The level gauge of a hot water urn is an upright sight tube inside a metal guard. Its foot stands in the tap; this part holds its top to the urn. Heights are from the guard's top end, and the gauge's axis is 123 from the urn's axis.

- Guard: 16 across, with a notch in the front of its top end, 4 wide and 3 deep. It must not turn, as its window faces the user.
- Sight tube: 12 across, ending at 1.1, with a 2 mm flat seal 12.5 across on top.
- A cap with an M14 x 1 spigot presses that seal down. The spigot's end is at 2.7 and the cap's underside at 8.9. Users unscrew it by hand for cleaning.
- Urn: tank wall at radius 95.6, with an M4 screw from inside at height 2.6 that reaches 7 past the wall. The outer shell, radius 105, has an 11 hole there and must carry no clamping force.
- Warm, splashed; 20,000 a year.

The urn offers one screw, so everything hangs on a single boss. It is just under 10 mm across, passes through the shell's hole and bears on the tank's wall, 27.4 mm from the gauge's axis. A brass insert in its end takes the screw, and the thin shell isn't squeezed.

The body is a ring 21.5 mm across and 12 mm high with an 18 mm wide neck to the wall. Below, a socket 4 mm deep takes the guard with 0.6 mm to spare above its end, so the guard can't hold the ring up. A 3.5 mm key in the socket enters the notch and keeps the window in front.

Above the socket the bore is threaded M14 x 1 for the cap, with a short relief at the top for the plain end of its spigot.

Nylon is tough enough for a thread that is opened for cleaning. It is moulded with a slide for the wall side, and two pockets keep the neck's walls even. The thread is tapped in a jig.

The part in CadQuery (millimetres):

```python
"""Gauge holder. z = 0 is its underside, 3.4 below the guard's top end; z is the gauge's axis, and the urn lies toward +y."""

import math

import cadquery as cq

TANK_R = 95
TANK_T = 0.6
SHELL_R = 105
INSERT_D = 5
INSERT_L = 8
RUNOUT = 1.5  # between a thread and its shoulder
SPIGOT_D = 10
GAUGE_R = 123
CAP_THREAD = (14, 1)
SOCKET_DEPTH = 4
HOLDER_H = 12
HOLDER_D = 21.5
GUARD_D = 16
KEY_W = 4

wall, tank, r, middle = GAUGE_R - SHELL_R, GAUGE_R - TANK_R - TANK_T, HOLDER_D / 2, HOLDER_H / 2
shoulder = math.sqrt(r**2 - 9**2)  # where the flat sides leave the round

holder = (
    cq.Workplane("XY")
    .moveTo(-9, wall)
    .lineTo(-9, shoulder)
    .threePointArc((0, -r), (9, shoulder))
    .lineTo(9, wall)
    .close()
    .extrude(HOLDER_H, taper=1)
)

# cored from the wall
core = (
    cq.Sketch()
    .push([(-6.2, middle), (6.2, middle)])
    .rect(2, HOLDER_H - 4)
    .reset()
    .vertices()
    .fillet(0.8)
)
holder = holder.cut(
    cq.Workplane("XZ", origin=(0, wall, 0)).placeSketch(core).extrude(9.6, taper=1)
)

# spigot
tip, inward = cq.Vector(0, tank, middle), cq.Vector(0, -1, 0)
holder = (
    holder.union(
        cq.Solid.makeCone(SPIGOT_D / 2 - 0.2, SPIGOT_D / 2, tank - wall + 0.5, tip, inward)
    )
    .cut(cq.Solid.makeCylinder(INSERT_D / 2, INSERT_L + 1, tip, inward))
    .cut(cq.Solid.makeCone(2.2, 2, tank - r + 1, tip, inward))
)

holder = holder.cut(cq.Solid.makeCone(GUARD_D / 2 + 0.2, GUARD_D / 2 + 0.12, SOCKET_DEPTH))

# key for the guard's notch
key = (
    cq.Workplane("XY", origin=(0, -GUARD_D / 2, SOCKET_DEPTH))
    .workplane(invert=True)
    .rect(KEY_W - 0.5, 3)
    .extrude(2, taper=2)
)
holder = holder.union(key)

holder = holder.cut(cq.Workplane("XY").circle(CAP_THREAD[0] / 2).extrude(HOLDER_H))

# relief for the plain end of the cap's spigot
holder = holder.cut(
    cq.Solid.makeCone(
        CAP_THREAD[0] / 2 + 0.2,
        CAP_THREAD[0] / 2 + 0.3,
        RUNOUT,
        cq.Vector(0, 0, HOLDER_H - RUNOUT),
    )
)

result = holder
```
